Inside a drone's left wing, an elevon servo lies on its side and has to come out downward together with the cover under it. From the servo's output axis, the cover's inner face is about 18 mm below, tilted by about 2° fore and aft and 1° across, and the upper skin about 19 above. The case needs a 41 × 21 mm pocket centred 10 mm forward of the axis, with M3 screws on 48 × 10 mm; its flange faces the wing tip. The opening for removal is 64 mm wide and runs from 47 mm ahead of the axis to 103 behind it. At stall the servo pushes its rod with 390 N, 20.5 mm outboard of the flange. We need 120 a year.

The seat is tilted two ways, while the servo has to stay square to its rod. Sintered PA12 builds that odd angle into the piece, with no tool for 120 a year.

It is an angle: a foot on the cover and an upright web for the servo. The foot is 64 × 29 mm and about 3 thick, and is bonded to the cover, so servo and cover drop out as one and the screws come into the open. The stalled push of 390 N on 1,856 mm² is 0.21 MPa of mean shear in the bond. The rod runs 35 mm outboard of the foot's middle, though, and this twist of 13.7 N m raises the shear at the foot's outboard corners to about 0.74 MPa. That is still well under the few MPa that a structural adhesive holds on roughened PA12.

The web is 4 mm thick and stands 14 mm above the axis, which leaves about 5 under the upper skin. Its 64 mm length gives 11.5 mm beyond each end of the pocket for the screws. The front end is 42 mm ahead of the axis, so it passes the opening with 5 to spare. Its corners are rounded to 4 mm.

The part in build123d (millimetres):

```python
"""Left servo mount, where it sits in the aircraft: x runs aft from the nose, y to the right wing, z up from the wing's chord plane.
The servo's output axis lies along y at x = 1733, z = 0, and its flange seats at y = -679.5."""

import math
from bisect import bisect
from functools import cache
from build123d import *

HALF_SPAN = 1100
TRAIL_X = 2080
LEAD_ROWS = [  # y, x of the leading edge
    (0, 880), (100, 930), (140, 970), (180, 1032), (233, 1112), (300, 1191), (375, 1264), (460, 1327), (700, 1498), (980, 1699),
    (1040, 1746), (1075, 1785), (HALF_SPAN, 1832)]
THICKNESS, TIP_ROUND = 0.07, 35  # symmetric section
ELEVON_Y0 = 400
ELEVON_Y1 = 1000
LINK_Y = (ELEVON_Y0 + ELEVON_Y1) / 2
COVER_AT = (1761, 679)
COVER = (160, 84)
COVER_RIM = 7
SERVO_POCKET, SERVO_HOLES, SERVO_OFFSET = (41, 21), (48, 10), 10
WHEEL_FACE = 17
BALL_W = 7
ELEVON_SERVO_X, ELEVON_SERVO_Y = 1733, LINK_Y - BALL_W / 2 - WHEEL_FACE
MOUNT_L, MOUNT_W, MOUNT_WEB, MOUNT_FOOT, MOUNT_TOP = 64, 29, 4, 3, 14


def curve(rows, at):
    """The values at one station, on curves that pass through the rows and never overshoot them."""
    k = min(max(bisect([r[0] for r in rows], at) - 1, 0), len(rows) - 2)
    step = rows[k + 1][0] - rows[k][0]
    t, out = (at - rows[k][0]) / step, []
    for i in range(1, len(rows[0])):
        before, rate, after = ((rows[j + 1][i] - rows[j][i]) / (rows[j + 1][0] - rows[j][0]) for j in (max(k - 1, 0), k, min(k + 1, len(rows) - 2)))
        p, q = (2 * rate * r / (rate + r) if rate * r > 0 else 0 for r in (before, after))
        out.append((1 + 2 * t) * (1 - t) ** 2 * rows[k][i] + t * t * (3 - 2 * t) * rows[k + 1][i] + t * (1 - t) * step * ((1 - t) * p - t * q))
    return out


@cache
def lead_x(y):
    return curve(LEAD_ROWS, abs(y))[0]


def naca(f):
    """Half thickness of the symmetric four-digit section, as a share of the chord."""
    return 5 * THICKNESS * (0.2969 * math.sqrt(max(f, 0)) - 0.126 * f - 0.3516 * f**2 + 0.2843 * f**3 - 0.1036 * f**4)


def wing_room(x, y):
    """Height of the inside of the outer wing's skin."""
    lead, tip = lead_x(y) + 2, (max(abs(y) - HALF_SPAN + TIP_ROUND, 0) / TIP_ROUND) ** 2.5
    return (TRAIL_X - lead) * naca((x - lead) / (TRAIL_X - lead)) * (1 - 0.9 * tip) - 0.3 - 0.5 * tip


def block(low, high):
    return Solid.make_box(*(b - a for a, b in zip(low, high)), Plane(low))


def grid(at, sides):
    return [(at[0] + a * sides[0] / 2, at[1] + b * sides[1] / 2) for a in (-1, 1) for b in (-1, 1)]


def cover_plane(side):
    """Where the servo's cover meets its frame; its z points up in the right wing and down in the left."""
    a, b, c, d = (Vector(x, side * y, -wing_room(x, y)) for x, y in grid(COVER_AT, [s + 2 * COVER_RIM for s in COVER]))
    twist = abs((a + d - b - c).Z) / 4
    return Plane((a + b + c + d) / 4 + (0, 0, twist), x_dir=c + d - a - b, z_dir=(c + d - a - b).cross(b + d - a - c))


def servo_cutout():
    """About the output shaft, with the case toward -x."""
    with BuildSketch() as sketch:
        with Locations((-SERVO_OFFSET, 0)):
            Rectangle(*SERVO_POCKET)
            with GridLocations(*SERVO_HOLES, 2, 2):
                Circle(1.6)
    return sketch.sketch


side = -1

seat, middle = cover_plane(1), ELEVON_SERVO_X - SERVO_OFFSET
with BuildPart() as part:
    add(block((middle - MOUNT_L / 2, ELEVON_SERVO_Y - MOUNT_W, -30), (middle + MOUNT_L / 2, ELEVON_SERVO_Y, 0)))
    split(bisect_by=seat.offset(MOUNT_FOOT), keep=Keep.BOTTOM)
    with BuildSketch(Plane.XZ.offset(-ELEVON_SERVO_Y)):
        with Locations((middle, MOUNT_TOP)):
            RectangleRounded(MOUNT_L, 50, 4, align=(Align.CENTER, Align.MAX))
        with Locations((ELEVON_SERVO_X, 0)):
            add(servo_cutout(), mode=Mode.SUBTRACT)
    extrude(amount=MOUNT_WEB)
    split(bisect_by=seat)
    if side < 0:
        mirror(about=Plane.XZ, mode=Mode.REPLACE)

result = part.part
```
